- Keeps a sliding joint base from lifting off its guide plate in a leg brace, while letting it slide when the wearer's size is set.
- The base has four keys, 3.4 mm long, that pass through slots in the plate, which is 3.04 mm thick. Each is tapped M3.
- Key centres, from the joint's axis: 12.5 mm either side, at 16 and 69 mm up.
- The slots are 8.4 mm wide and up to 42.2 mm long, running up the plate.
- A side step pulls one pair of keys outward with up to 85 N.
- Straps and padding begin 4.2 mm behind the plate; screw heads 1.65 mm high must fit there too.
- Runs dry, against aluminium.
- Needed: 2,000 a year.

This is a flat washer shared by four screws, so I laser-cut it from 2 mm acetal sheet. Acetal slides dry on aluminium without scratching it, and a flat outline needs no tool.

The keys are 0.36 mm longer than the plate is thick, so tight screws leave that much running clearance. With the screw heads, and the base pressed against the plate, it takes 0.36 + 2 + 1.65 = 4.01 mm of the 4.2 available.

The outline runs 7 mm past each screw centre. That puts 2.8 mm of acetal on the plate outside each slot. One screw's share of the pull, 42 N, acts about 2.75 mm from the head's edge: 42 × 2.75 / (14 × 2² / 6) is about 12 MPa, low for acetal. The middle is cut out to save weight, leaving 0.8 mm of overlap on each slot's inner side.

The part in OpenSCAD (millimetres):

```openscad
// Slider keeper.

$fn = 96;

KEEPER_T = 2;
CLEAR_3 = 3.4;  // M3 screw clearance hole
GUIDE_X = 12.5;
GUIDE_Y = [16, 69];

module oblong(x0, y0, x1, y1, radius) {
    translate([x0 + radius, y0 + radius])
        offset(r = radius)
            square([x1 - x0 - 2 * radius, y1 - y0 - 2 * radius]);
}

module slider_keeper_flat() {
    difference() {
        oblong(-GUIDE_X - 7, GUIDE_Y[0] - 7, GUIDE_X + 7, GUIDE_Y[1] + 7, 5);
        oblong(5 - GUIDE_X, GUIDE_Y[0] + 5, GUIDE_X - 5, GUIDE_Y[1] - 5, 4);  // lightening
        for (side = [-1, 1], y = GUIDE_Y)
            translate([side * GUIDE_X, y])
                circle(d = CLEAR_3);
    }
}

module slider_keeper() {
    linear_extrude(KEEPER_T, center = true)
        slider_keeper_flat();
}

slider_keeper();
```
